- Mounts the shoulder motor of an underwater arm where its housing tube meets the turret.
- Datum: the motor's axis; angles as seen from the motor.
- Turret: a round recess of 46 mm, 7.97 mm deep, whose floor carries the plate's back. The tube's flange, bore 42 mm, closes over it.
- Motor: 21 mm pilot 1.2 mm long, 6 mm shaft, four M3 threads on a 26 mm circle at 45°.
- A 3 mm pin in the turret, 19 mm out at 180°, takes the torque, under 0.5 N m.
- A rail's end, tapped M2, sits on the motor side 18.6 mm out at 150°.
- Two 3.2 mm leads pass side by side, centred 19 mm out at 90°, in a rubber sleeve with a 2 mm wall. Their plugs are already fitted.
- Dry. 10 a year.

No screws are needed to hold the plate in the turret. It is 8 mm thick in a recess of 7.97 mm, so the tube's flange nips its rim. The pin, in a 3.1 mm hole, only stops it turning.

The back lies on the recess's floor, so nothing may stand proud there. The motor's four screws are countersunk, and the rail's M2 head is sunk 2.2 mm.

The leads arrive with plugs on, and a closed hole would not pass them. A notch 9.6 mm wide, open at the rim, lets them be laid in from the side. It squeezes the sleeve's wall by 0.4 mm.

The disc is turned from 6061 bar, with a 1.5 mm deep pilot seat and a 10 mm bore for the shaft. Drilling, countersinking and notching follow on the mill.

The model, in CadQuery:

```python
"""Motor plate."""

import math
import cadquery as cq

CLEARANCE = {2: 2.4, 3: 3.4, 4: 4.5, 5: 5.5, 6: 6.6}
COUNTERBORE = {2: 4.3, 3: 6.5, 4: 8.0}
COUNTERSINK = 2.24  # ISO 10642 head over thread diameter
PLAY = 0.04
DOWEL = 3
ARM_BUS = 3.2
SERVO_PLATE = 8
SERVO_PILOT = 21
SERVO_BOLTS = 13
PLATE_D = 46
PLATE_WAY = 19
SLEEVE_WALL = 2
SLEEVE_SQUEEZE = 0.4
PLATE_PIN = (-19, 0)
TUBE_ROW = 150
RAIL_T = 4
RAIL_R = 20.6


def polar(radius, count, start=0):
    return [(radius * math.cos(a), radius * math.sin(a)) for a in (math.radians(start + 360 * k / count) for k in range(count))]


SERVO_SCREWS = polar(SERVO_BOLTS, 4, 45)
RAIL_SCREW = polar(RAIL_R - RAIL_T / 2, 1, TUBE_ROW)


def plate_notch():
    """Open at the rim, so that the leads are laid in with their plugs on."""
    grip, length = ARM_BUS / 2 + SLEEVE_WALL - SLEEVE_SQUEEZE, 17
    return (
        cq.Workplane("XY")
        .box(ARM_BUS + 2 * grip, length, SERVO_PLATE, centered=(True, False, False))
        .edges("|Z")
        .fillet(grip)
        .translate((0, PLATE_WAY - grip, -SERVO_PLATE))
    )


# Disc with the servo's pilot recess on top
plate = (
    cq.Workplane("XY")
    .circle((PLATE_D - PLAY) / 2)
    .extrude(-SERVO_PLATE)
    .faces("<Z")
    .edges()
    .chamfer(0.5)
    .faces(">Z")
    .workplane(origin=(0, 0, 0))
    .hole(SERVO_PILOT, 1.5)
    .faces(">Z")
    .edges()
    .chamfer(0.3)
)

# Holes from below, where the workplane's y runs along -Y
plate = (
    plate.faces("<Z")
    .workplane(origin=(0, 0, 0))
    .hole(10)
    .pushPoints(SERVO_SCREWS)
    .cskHole(CLEARANCE[3], COUNTERSINK * 3, 90)
    .pushPoints([(x, -y) for x, y in RAIL_SCREW])
    .cboreHole(CLEARANCE[2], COUNTERBORE[2], 2.2)
    .pushPoints([PLATE_PIN])
    .hole(DOWEL + 0.1)
)

result = plate.cut(plate_notch())
```
